Some 20,000 pool robots a year need a guard over the outlet of their pump, where 22 m³ of water an hour leave upward and fingers must not reach the propeller. It joins an ASA tube whose top edge, taken as zero, is a lip of 30.9 to 32 mm radius that stands 2 mm above a shoulder of 33.1 mm radius; the propeller's screw ends 31 mm below. A removable lid passes over it with a bore of 33.6 mm radius, and it lies in full sun.

The guard has to stop a finger and hardly slow the water. Eight spokes and five rings, each 1.4 mm wide, leave gaps of about 4.4 mm between rings and a 4.6 mm hole in the middle, too narrow for the standard 12 mm test finger and for the small child's probe, which is 5.6 mm thick and 44 mm long. They cover about 880 of the 3,020 mm² inside the rim, so 2,140 mm² stay open and the jet leaves at 2.9 m/s.

Three rings would leave 2,400 mm² open and a jet of 2.5 m/s, but their gaps of about 8 mm don't keep out a small child's finger: the probe passes them and reaches the propeller's screw, 37 mm below the bars' tops. So there are five, at mean radii of 3, 8.7, 14.5, 20.2 and 26 mm. The grille is still to be tested with the probe.

The bars are 4.5 mm high, which makes them stiff while they stay thin across the flow. They are drafted upward, and the mould parts beneath them.

A skirt drops 2 mm over the tube's lip and rests on its shoulder. It centres the grille and keeps the bore free of a step. The outside stays at 33.1 mm radius, so the lid clears it by 0.5 mm. ASA, like the tube, allows a weld and keeps its colour in the sun.

CAD program (CadQuery, mm):

```python
"""Grille. It is welded to the duct, the brief's tube, whose top edge lies at z = 254 here; the water leaves along +z."""

import math
import cadquery as cq

DRAFT = 1.0
DUCT_R = 31
DUCT_TOP = 254
GRILLE_TOP = 260
REBATE_R, REBATE_Z = DUCT_R + 1, DUCT_TOP - 2  # the grille sits in a rebate round the duct, so that the bore runs through


def tan(degrees):
    return math.tan(math.radians(degrees))


def turned(profile):
    """A profile (r, z), turned about z."""
    return cq.Workplane("XZ").polyline(profile).close().revolve(360, (0, 0, 0), (0, 1, 0))


def tube(inner, outer, start, end, draft=0):
    """A ring whose wall thins by draft from both sides toward end."""
    lean = abs(end - start) * tan(draft)
    return turned([(inner, start), (outer, start), (outer - lean, end), (inner + lean, end)])


r, foot = DUCT_R, GRILLE_TOP - 4.5
grille = turned([(r - 0.1, foot), (r, DUCT_TOP), (REBATE_R, DUCT_TOP), (REBATE_R + 0.1, REBATE_Z), (r + 2.1, REBATE_Z), (r + 1.9, GRILLE_TOP - 1), (r, GRILLE_TOP - 1)])
grille = grille.edges(">Z").edges(cq.selectors.RadiusNthSelector(-1)).fillet(1.2)

spokes = (
    cq.Workplane("XY", origin=(0, 0, foot))
    .polarArray(r / 2 + 1.7, 0, 360, 8)
    .rect(r - 2.5, 1.4)
    .extrude(GRILLE_TOP - foot, taper=DRAFT)
)
grille = grille.union(spokes)

for a in (3, 8.7, 14.5, 20.2, 26):  # so close that they stop a small child's finger, 5.6 thick
    grille = grille.union(tube(a - 0.7, a + 0.7, foot, GRILLE_TOP, DRAFT))

result = grille
```
